- Fixed pivot for a small rocking arm inside a cast iron handle head.
- The head's boss is 28 mm wide, bored 8 mm right through, with a 10 mm slot in the middle.
- In the slot sits the arm, 8 mm thick and hardened, with an 8.08 mm bore. It must turn freely on the pin.
- Load: 5.9 kN across the pin at each press of the tool. The arm moves only when the tool is reset, by 2.7 degrees each way.
- The pin goes in from the front and must stay put in service, with nothing to work loose.
- The user's hand passes over the front end; the far end should not stand out.
- 10,000 a year, outdoors.

Since only the arm has to turn, the pin can be a press fit in the boss and needs no nut or clip. At 8.04 mm it has 0.04 mm of interference in the iron and 0.04 mm of play in the arm.

The slot leaves about 9 mm of boss on each side to grip it. In double shear the load gives 2,950 N / 50.8 mm² = 58 MPa.

A head of 9.5 mm diameter stops the pin at its depth, and its 3 mm dome has no edge to catch a hand. The shank is 28 mm long, so it ends flush. Its last 1.5 mm tapers by 0.4 mm on the radius, to start it straight in the bore.

I cold head it from 23MnB4, harden it and grind the shank.

The part in FreeCAD (millimetres):

```python
"""Arm pin."""

import math

import FreeCAD as App
import Part
from FreeCAD import Vector

BOSS_W = 28
PIN_HEAD_D, PIN_HEAD_H, PIN_RIM = 9.5, 3, 0.8
PIN_BORE = 8
PIN_D = PIN_BORE + 0.04  # pressed in
LEAD, PIN_TIP = 1.5, 0.4  # lead-in of the press fits

# domed head, its sphere centred on the pin's axis
dome_h = PIN_HEAD_H - PIN_RIM
dome_r = ((PIN_HEAD_D / 2) ** 2 + dome_h**2) / (2 * dome_h)
half_angle = math.asin(PIN_HEAD_D / 2 / dome_r) / 2
dome_mid = Vector(
    dome_r * math.sin(half_angle),
    0,
    PIN_HEAD_H - dome_r * (1 - math.cos(half_angle)),
)

points = [
    Vector(0, 0, PIN_HEAD_H),
    Vector(0, 0, -BOSS_W),
    Vector(PIN_D / 2 - PIN_TIP, 0, -BOSS_W),
    Vector(PIN_D / 2, 0, LEAD - BOSS_W),
    Vector(PIN_D / 2, 0, 0),
    Vector(PIN_HEAD_D / 2, 0, 0),
    Vector(PIN_HEAD_D / 2, 0, PIN_RIM),
]
edges = [Part.LineSegment(a, b).toShape() for a, b in zip(points, points[1:])]
edges.append(Part.Arc(points[-1], dome_mid, points[0]).toShape())

profile = Part.Face(Part.Wire(edges))
result = profile.revolve(Vector(0, 0, 0), Vector(0, 0, 1), 360)

Part.show(result)
```
